Machine builders tie a sensor lead along the side of this servo motor. They need a rail for it, which also takes a bonding lead's M5 ring terminal at its rear end.

Distances run back from the motor's mounting face, along the rail's own axis:
- The front flange ends at 14 mm. A blind hole in its back, 5.2 mm wide, reaches forward to 4.5 mm.
- The rear shield lies from 141 to 155 mm, with a 5.5 mm hole through it. The terminal, 0.8 mm thick, goes behind it.
- The edge of a mounting bolt's washer comes within 3.2 mm of the axis just behind the flange, and a housing rib within 5.3 mm.
- The aluminium housing may warm by 100 K.
- Pull on the lead: 20 N, anywhere.
- Dry, dusty halls. 3,000 a year.

The washer leaves a radius of 3.2 mm, so the rail is 6 mm bright bar. That also leaves 2.3 mm to the rib, room for a thin cable tie.

Over 100 K the housing grows about 0.15 mm more than steel does between flange and shield. Clamped at both ends, the rod would be stretched. It is therefore held at the rear only, by two M5 nuts across the shield. In front, a 5 mm pin slides in the flange's hole, 7.5 mm deep, with 2 mm free beyond its tip.

The thread is 29 mm long, enough for a nut on each side and the terminal. A 20 N pull bends the 3.7 mm thread relief by the front nut with up to about 740 N mm, pin play included: 150 MPa. Free-cutting steel is ample, turns quickly and is zinc plated. A narrow groove sets off a collar behind the pin.

CAD program (build123d, mm):

```python
"""Side rod."""

import math
from build123d import *

LEAD_IN = 0.6
PITCH = {3: 0.5, 4: 0.7, 5: 0.8}
ROD_D = 6
ROD_FRONT = -6.5
ROD_REAR = -163
ROD_THREAD = 29
ROD_PIN_D = 5
ROD_PIN_L = 9.5
ROD_GROOVE = (5, -19.5, -18.4)  # diameter and edges of the groove behind its collar
RELIEF = {3: (2.2, 1.3), 5: (3.7, 1.6)}  # thread reliefs: diameter, width


def polygon(points, plane=Plane.XY):
    """A sketch through the points; a third number rounds that corner."""
    with BuildSketch() as flat:
        Polygon(*[p[:2] for p in points], align=None)
        for radius in {p[2] for p in points if len(p) > 2}:
            rounded = [p[:2] for p in points if p[2:] == (radius,)]
            fillet([v for v in flat.vertices() if any(math.dist((v.X, v.Y), p) < 1e-4 for p in rounded)], radius)
    face = flat.sketch.faces()[0]
    return plane * (face if face.normal_at().Z > 0 else -face)


def spin(points, mode=Mode.ADD):
    revolve(polygon(points, Plane.XZ), Axis.Z, mode=mode)


def band(r0, r1, z0, z1, mode=Mode.ADD):
    spin([(r0, z0), (r1, z0), (r1, z1), (r0, z1)], mode)


def thread_end(size, length, tip, way):
    """Contour of a threaded end from its tip: chamfer, thread and the relief at the shoulder. way: +1 if the piece lies toward +z."""
    relief_d, relief_w = RELIEF[size]
    bevel, shoulder = 0.65 * PITCH[size], tip + way * length
    return [(size / 2 - bevel, tip), (size / 2, tip + way * bevel), (size / 2, shoulder - way * relief_w), (relief_d / 2, shoulder - way * relief_w), (relief_d / 2, shoulder)]


def rod_pin():
    """Contour of the side rod's front end, from its tip to its shoulder."""
    r = ROD_PIN_D / 2
    return [(r - LEAD_IN, ROD_FRONT), (r, ROD_FRONT - LEAD_IN), (r, ROD_FRONT - ROD_PIN_L)]


front, rear = rod_pin(), thread_end(5, ROD_THREAD, ROD_REAR, 1)
with BuildPart() as rod:
    spin([(0, ROD_FRONT), *front, (ROD_D / 2, front[-1][1]), (ROD_D / 2, rear[-1][1]), *reversed(rear), (0, ROD_REAR)])
    band(ROD_GROOVE[0] / 2, ROD_D, *ROD_GROOVE[1:], Mode.SUBTRACT)

result = rod.part
```
